Lift for a beginner's quadcopter of about 126 g comes from four two-bladed propellers. This is the one that turns anticlockwise, seen from above. Heights are from the floor, in mm.

- Each must lift 31.5 g in hover at about 6,000 rpm on 3.1 mN·m, and 47 g at about 7,400 rpm.
- Shaft end: hexagon 2.5 across flats, z 62.25 to 66.4, tapped M1.6 from the top.
- The bearing tower below ends at z 62, and the motor housing at z 53.5, within 20 of the axis.
- The guard's rim passes below, its outer face 58.3 from the axis at the closest point. The blades must stay inside that.
- It hits walls and carpets, and a child may replace it.
- 200,000 a year.

Lift at low torque wants the largest disc that the guard allows. The tip radius is 56.7 mm, which leaves 1.6 mm to the rim's outer face.

PP bends in a knock where a stiffer plastic may snap. Injection moulding gives the twisted blade in one shot.

The blade stands at about 24° at 15 mm radius and 10° near the tip, because the tip moves faster through the air. Its chord is widest near the root, 19 mm, and narrows outward. Thickness falls from about 0.8 to 0.7 mm, and the root swells where it enters the hub.

A hexagonal socket, 2.64 mm across flats at its mouth and tapering inward, takes the torque. The screw only holds the propeller down, through a 1 mm web, with its head sunk in the hub. The hub is 7 mm across from z 65 to 68, where the mould's halves part between the blades, and narrows by 1° above and below that. A hub that widened steadily from 6.3 mm toward its top would catch in the upper half over the blades, by up to 0.2 mm.

The clockwise propeller fits the same shaft, and without a mark nothing would tell the two apart. If a child swaps them, that rotor pushes down and the quadcopter flips at take-off. So a raised "A", 3 mm tall and 0.2 mm high, stands on top of each blade near the root; on one blade alone it would unbalance the propeller. The designer of the clockwise propeller, which mirrors this one, is asked to put a "B" of the same size in place of each "A". The four arms are alike, so the designer of the shoulders that they fold on is asked for matching letters of that size on top: "A" at the front left and rear right, "B" at the other two. The letters show the right place, but can't stop a swap.

The lift figures are estimates and need a thrust test.

CAD program (CadQuery, mm):

```python
"""Propeller A."""

import math
import cadquery as cq

DRAFT = 1.0
FINE_DRAFT = 0.6  # the hexagonal socket
WELL_D = 3.6
TOWER_Z = 62
HEX_AF = 2.5
HEX_Z = (TOWER_Z + 0.25, 66.4)
HUB_Z, HUB_D, HUB_BAND, CAP_Z = (TOWER_Z + 0.4, 70), 7, (65, 68), 69.4  # the hub is straight in the band where the mould's halves part, and narrows above and below
PROP_SCREW_Z = HEX_Z[1] + 1
BLADE_EDGE, BLADE_T, BLADE_CAMBER = 0.7, 0.88, 0.045  # the middle thins from BLADE_T at the root to BLADE_EDGE at the tip
ROOT_BLEND = 1.2  # each blade swells by this where it runs into the hub
BLADE_ROWS = [  # radius, leading edge y and z, trailing edge y and z
    (2.2, 1.6, 67.3, -1.6, 65.2), (6, 4.2, 67.8, -5.0, 63.2), (10.5, 6.3, 68.3, -8.9, 61.4), (15, 6.6, 68.6, -11.0, 60.9), (21, 6.0, 68.7, -11.0, 61.8),
    (29, 5.0, 68.8, -10.1, 63.2), (38, 3.9, 68.8, -9.0, 64.7), (46, 2.9, 68.8, -8.0, 66.0), (51.5, 2.0, 68.7, -7.0, 66.9), (54.8, 1.0, 68.5, -5.3, 67.4), (56.6, -0.4, 68.2, -2.6, 67.9)]
LETTER_AT, LETTER_H = (12, -1), 0.22  # raised upright, which is 0.2 square to the blade
LETTER_A = [(-1.4, -1.5), (-0.9, -1.5), (-0.61, -0.7), (0.61, -0.7), (0.9, -1.5), (1.4, -1.5), (0.3, 1.5), (-0.3, 1.5)]
LETTER_EYE = [(-0.42, -0.2), (0.42, -0.2), (0, 0.95)]


def slope(angle):
    return math.tan(math.radians(angle))


def camber_line(row):
    """Leading edge, middle and trailing edge of a blade's mean surface, and the wall's stretch along z."""
    r, lead_y, lead_z, trail_y, trail_z = row
    lead, trail = cq.Vector(r, lead_y, lead_z), cq.Vector(r, trail_y, trail_z)
    chord = lead - trail
    middle = (lead + trail) * 0.5 + cq.Vector(0, 0, BLADE_CAMBER * chord.Length)
    return lead, middle, trail, chord.Length / chord.y


def make_propeller_a():
    """Turns anticlockwise seen from above."""
    sections = []
    for row in BLADE_ROWS:
        lead, middle, trail, stretch = camber_line(row)
        thickness = BLADE_EDGE + (BLADE_T - BLADE_EDGE) * (1 - row[0] / BLADE_ROWS[-1][0]) ** 2 + ROOT_BLEND * (row is BLADE_ROWS[0])
        edge, full = cq.Vector(0, 0, BLADE_EDGE * stretch / 2), cq.Vector(0, 0, thickness * stretch / 2)
        sections.append(cq.Wire.assembleEdges([
            cq.Edge.makeThreePointArc(lead + edge, middle + full, trail + edge),
            cq.Edge.makeLine(trail + edge, trail - edge),
            cq.Edge.makeThreePointArc(trail - edge, middle - full, lead - edge),
            cq.Edge.makeLine(lead - edge, lead + edge),
        ]))
    blade = cq.Workplane(obj=cq.Solid.makeLoft(sections))

    (foot, top), (low, high), r = HUB_Z, HUB_BAND, HUB_D / 2
    letter = (  # its upright sides let it out of the mould
        cq.Workplane("XY", origin=(*LETTER_AT, foot))
        .polyline(LETTER_A).close()
        .polyline(LETTER_EYE).close()
        .extrude(top - foot)
        .intersect(blade.translate((0, 0, LETTER_H)))
    )
    blade = blade.union(letter)  # one on each blade, for balance

    hub = (
        cq.Workplane("XZ")
        .polyline([(0, foot), (r - (low - foot) * slope(DRAFT), foot), (r, low), (r, high), (r - (top - high) * slope(DRAFT), top), (0, top)])
        .close()
        .revolve(360, (0, 0, 0), (0, 1, 0))
        .faces(">Z").edges().fillet(top - CAP_Z - 0.05)
    )

    socket_af, socket_depth = HEX_AF + 0.14, HEX_Z[1] - foot
    socket = (
        cq.Workplane("XY", origin=(0, 0, foot))
        .polygon(6, socket_af * 2 / math.sqrt(3))
        .workplane(offset=socket_depth)
        .polygon(6, (socket_af - 2 * socket_depth * slope(FINE_DRAFT)) * 2 / math.sqrt(3))
        .loft(ruled=True)
    )

    return (
        hub.union(blade)
        .union(blade.rotate((0, 0, 0), (0, 0, 1), 180))
        .cut(socket)
        .faces(">Z").workplane(origin=(0, 0, top))
        .cboreHole(1.8, WELL_D - 0.1, top - PROP_SCREW_Z, depth=top - HEX_Z[1])
    )


result = make_propeller_a()
```
